Two cameras look out through the eyes of a robot officer, and should not be seen. Design the sunglasses that hide them.

Datum: neck pivot; x sideways, y rearward, z up.
- The cameras sit at x ±28, z 72. Their bezels are 22 mm across as far as y -93, and taper to 19 mm at their front, y -94.
- Above the eyes a white brow frame runs round the forehead, underside at z 90. Its outline is a flattened oval that starts at x ±80, y -25 and reaches y -104 in front. The glasses hang from it.
- Two pegs at x ±10, z 84 reach y -98.
- The soft nose stands about 11 mm proud of the face at z 60, and only 3 mm at z 75.

The cameras must see traffic in daylight. Wind and rain are the only loads; range -10 to 55 °C, in full sun. 110 a year, one per robot.

The glasses have to look dark from outside and still pass an image. They are printed in one piece from clear, smoked resin. Standing upright in the printer, the curved band needs no forming tool, which suits 110 a year. Image quality through the printed and lacquered surface is still to be tested.

Ordinary clear printing resin would not last in full sun. It yellows, which dims the cameras' view, and it softens at 50 to 75 °C, while a dark band in the sun runs some 30 °C above the air: about 85 °C on a 55 °C day. So the resin is a heat-resistant clear one, with a heat deflection temperature of at least 90 °C. A clear UV-blocking lacquer on all faces but the bonded edge guards it against yellowing; that edge stays bare, so that the glue grips the resin itself.

The band is 2.4 mm thick. Its outside continues the brow frame's outline, so the two read as one pair of glasses, and its top edge is bonded to the frame's underside at z 90. The inside clears the camera bezels by at least 1.5 mm and the pegs by about 3 mm.

Each lens reaches down to z 50, so the whole 22 mm bezel is covered, from z 61 to 83. In the middle the lower edge rises to z 75. That leaves the nose free where it stands proud, and keeps a bridge 15 mm high between the lenses.

Toward the temples the lenses narrow to a band about 14 mm high, which runs back to y -25 and lengthens the bonded edge.

The part in build123d (millimetres):

```python
"""Sunglasses. Smoked, clear, heat-resistant resin under a UV-blocking lacquer: the two face cameras look through it."""

import math
from build123d import *

DRAFT = 0.07
FACE_SEAM = -25
FACE_TOP = 90
HEAD = [(-19, -16, 16, 52, 6, 2), (-16, -29, 29, 66, 14, 1.9), (-8, -42, 42, 72, 34, 1.9), (5, -53, 53, 73, 62, 2), (20, -62, 62, 75, 82, 2.1), (45, -69, 69, 74, 98, 2.3),
        (70, -72, 72, 71, 107, 2.4), (104, -73, 73, 72, 110, 2.4)]
LENS = [(0, 90), (84, 90), (84, 78), (69, 72), (61, 60), (51, 53), (38, 50), (25, 52), (16, 59), (9, 70), (4, 75), (0, 75)]
CUT, KEEP = Mode.SUBTRACT, Mode.INTERSECT
Y = Vector(0, 1, 0)
Z = Vector(0, 0, 1)


def outline(points, r=0.0, plane=Plane.XY):
    """A polygon with rounded corners, as a sketch on that plane."""
    turn = sum(a[0] * b[1] - a[1] * b[0] for a, b in zip(points, [*points[1:], points[0]]))
    with BuildSketch(plane) as sketch:
        Polygon(*(points if turn > 0 else points[::-1]), align=None)
        if r:
            fillet(sketch.vertices(), r)
    return sketch.sketch


def both(points):
    """A half outline and its mirror image across x."""
    return [*points, *((-x, y) for x, y in points[::-1] if x)]


def spot(row, angle, side=0):
    """The point of a row at that angle from +x. A half, in front (side -1) or behind (1), leans in for draft."""
    z, x0, x1, front, back, n = row
    c, s = math.cos(angle), math.sin(angle)
    r = (abs(c) ** n + abs(s) ** n) ** (-1 / n)
    y = (back if (side or s) > 0 else front) * r * s
    return Vector((x0 + x1) / 2 + ((x1 - x0) / 2 - DRAFT * y * side) * r * c, y, z)


def inset(rows, by):
    return [(z, x0 + by, x1 - by, front - by, back - by, n) for z, x0, x1, front, back, n in rows]


def brow(grow, z0, z1, mode=Mode.ADD):
    """An upright block with the forehead's outline, so much outside it. A smaller one cut from it leaves a band."""
    with BuildSketch(Plane.XY.offset(z0)) as band:
        with BuildLine():
            row = (0, *inset(HEAD, -grow)[-1][1:])
            half = Spline([spot(row, math.pi * (1 + k / 16)) + Y * FACE_SEAM for k in range(17)])
            Line(half @ 0, half @ 1)
        make_face()
    extrude(band.sketch, z1 - z0, dir=Z, mode=mode)


with BuildPart() as glasses:
    brow(7, 45, FACE_TOP)
    brow(4.6, 45, FACE_TOP, CUT)
    extrude(outline(both(LENS), plane=Plane.XZ), 130, mode=KEEP)

result = glasses.part
```
